Round the foot of a lamp tower we want a removable collar that hides the lamp sockets. This piece is its upright wall. Cleaners lift the collar off by hand, so keep it light; no other load reaches it.

Heights are from the deck, radii from the tower's axis. The wall starts 2 mm above the deck, so that it doesn't scratch the paint. A flat 2 mm ring closes it on top, with its underside at 81. Four small plates inside carry rubber grommets that reach out to radius 184, and each plate needs fixing to the wall. Outside, an antenna comes as close as radius 200. The collar is in plain view and is wiped with disinfectant. We build 300 robots a year.

A plain cylinder fits between the grommets and the antenna, and a rolled strip makes one without a tool. I take 1.5 mm DC01, laser cut to length, rolled and welded at the seam. The seam is ground flush because the wall is in plain view, and the collar is powder coated once its other pieces are welded in.

The outside diameter is 390. That keeps 5 mm from the antenna and 9.5 mm from the inner face to the grommets, enough for the welds that hold the small plates.

The height is 79, from the 2 mm gap up to the ring. At this gauge the band weighs about 1.1 kg, light enough to lift over the tower.

The part in build123d (millimetres):

```python
"""Collar band. z counts from its lower edge, 2 mm above the deck."""

from build123d import *

SKIN = 1.5
COLLAR_D = 390
COLLAR_H = 79


def turned(profile):
    """A solid of revolution about z from (radius, height) points."""
    with BuildPart() as p:
        with BuildSketch(Plane.XZ):
            with BuildLine():
                Polyline(*profile, close=True)
            make_face()
        revolve(axis=Axis.Z)
    return p.part


def ring(outer, inner, z0, z1):
    return turned([(inner / 2, z0), (outer / 2, z0), (outer / 2, z1), (inner / 2, z1)])


with BuildPart() as p:
    add(ring(COLLAR_D, COLLAR_D - 2 * SKIN, 0, COLLAR_H))

result = p.part
```
